A rock grinder has to be carried on one face of a rover arm's turret. The grinder's front assembly hangs from its own nose; your part connects that nose to the turret.

From the turret's seat face as datum:
- The seat has a 40 mm bore, 4 mm deep, and four M3 threads at the corners of a 40 mm square.
- A flat cable comes out through the bore with a plug 14.6 × 3.2 mm, to be connected before the front goes on.
- The nose has a spigot 66.9 mm in diameter, from 66 to 72 mm out, with four radial M2 threads 69 mm out, at the same angles as the seat's four.
- Between them hang three motors and a gear case, within a 52 mm circle, from 14 mm outward.

The front weighs about 0.55 kg, with its centre some 65 mm out. Launch is 40 g, which makes 14 N m at the seat. Grinding pushes back with up to 100 N. Every gram hangs at the end of the arm. Four a year.

A thin cup spans the gap with the least metal. It is 70 mm across and 72 mm long, with a 1.5 mm wall and a 3 mm floor. Launch bending gives 14,000/5,400, or about 3 MPa, in the full wall, so aluminium 6061 is ample.

A 39.96 mm pilot, 2 mm high, centres the cup in the turret's seat, and four M3 screws hold the floor. The cup is open in front to its full 67 mm bore, so a straight driver reaches their heads. A 34 mm hole in the floor lets the cable and plug through.

The nose's spigot enters the bore with 0.1 mm of play. Four radial M2 screws, 3 mm from the rim, hold it, and the front comes off again without disturbing the seat.

Four windows, 18 mm wide, take about 6 g out of the sides. The cup is turned thin, then its seat holes and windows are milled.

CAD program (build123d, mm):

```python
"""Grinder housing."""

from math import cos, radians, sin
from types import SimpleNamespace as Sizes
from build123d import *

FIT = 0.04
LEAD = 0.3
CLEAR = {1.6: 1.8, 2: 2.4, 2.5: 2.9, 3: 3.4, 4: 4.5, 5: 5.5}  # ISO 273 medium
CROSS = Sizes(width=68, top=32.5, deck=27, bottom=-36, wall=4, pilot=40, screws=20, corner=30)
GRINDER = Sizes(d=70, length=72, shoulder=79, nose=56, front=91, post_x=31.5, hoop_z=108.5, hoop_t=4, apex=39.5, head_z=94, head_end=102.8, face=114,
                spigot=43, pcd=47.5, wheel_y=11, brush_y=-9, brush=16, gears=(19, 21), feed=13, bristles=1, tip=7.5, travel=2, leads=25)
UP = Vector(0, 0, 1)
FOUR = range(45, 360, 90)
CUT = Mode.SUBTRACT


def polar(r, angle, z=0.0):
    return Vector(r * cos(radians(angle)), r * sin(radians(angle)), z)


def around(pcd, angles, z):
    return [polar(pcd / 2, a, z) for a in angles]


def square(half, z):
    return [(x, y, z) for x in (-half, half) for y in (-half, half)]


def profile(*corners):
    """Half section of a turned piece through (diameter, z); a third number chamfers that corner."""
    spots, points = [Vector(c[0] / 2, c[1]) for c in corners], []
    for k, corner in enumerate(corners):
        sides = (spots[k - 1], spots[(k + 1) % len(spots)])
        points += [spots[k] + (s - spots[k]).normalized() * corner[2] for s in sides] if len(corner) > 2 else [spots[k]]
    return Plane.XZ * Face(Wire.make_polygon(points))


def outline(*corners):
    """A polygon through (x, y); a third number rounds that corner."""
    face = Face(Wire.make_polygon([tuple(c)[:2] for c in corners]))
    for x, y, r in (c for c in corners if isinstance(c, tuple) and len(c) > 2):
        face = face.fillet_2d(r, [face.vertices().sort_by_distance((x, y, 0))[0]])
    return face if face.normal_at().Z > 0 else -face


def raise_(sketch, start, end, plane=Plane.XY, mode=Mode.ADD):
    extrude(plane.offset(start) * sketch, amount=end - start, dir=plane.z_dir, mode=mode)


def disc(d, start, end, at=(0, 0), plane=Plane.XY, mode=Mode.ADD):
    raise_(Pos(*tuple(at)[:2]) * Face(Wire.make_circle(d / 2)), start, end, plane, mode)


def block(xs, ys, zs, r=0, plane=Plane.XY, mode=Mode.ADD):
    corners = [(xs[0], ys[0]), (xs[1], ys[0]), (xs[1], ys[1]), (xs[0], ys[1])]
    raise_(outline(*[(*c, r) if r else c for c in corners]), *zs, plane, mode)


def mouths(points, way):
    """Places at the points, with z out of the face; no way means radially outward."""
    return [Plane(p, z_dir=way or Vector(p.X, p.Y)).location for p in map(Vector, points)]


def drill(points, way, d, depth):
    with Locations(*mouths(points, way)):
        Cylinder(d / 2, depth, align=(Align.CENTER, Align.CENTER, Align.MAX), mode=CUT)


def tool_seat(floor):
    """The end on the turret's seat: a pilot, four clearance holes for M3 and an opening for the flat cable."""
    revolve(profile((0, -2), (CROSS.pilot - FIT, -2, LEAD), (CROSS.pilot - FIT, 0), (0, 0)), Axis.Z)
    disc(CROSS.pilot - 6, -2, floor, mode=CUT)
    drill(square(CROSS.screws, floor), UP, CLEAR[3], floor)


g = GRINDER
with BuildPart() as p:
    revolve(profile((0, 0), (g.d, 0, 0.5), (g.d, g.length), (g.d - 3, g.length, LEAD), (g.d - 3, 3), (0, 3)), Axis.Z)
    tool_seat(3)
    for zs in ((12, 36), (42, 63)):
        block((-9, 9), zs, (-g.d, g.d), 3.5, Plane.YZ, CUT)
    drill(around(g.d, FOUR, g.length - 3), None, CLEAR[2], 2.5)

result = p.part
```
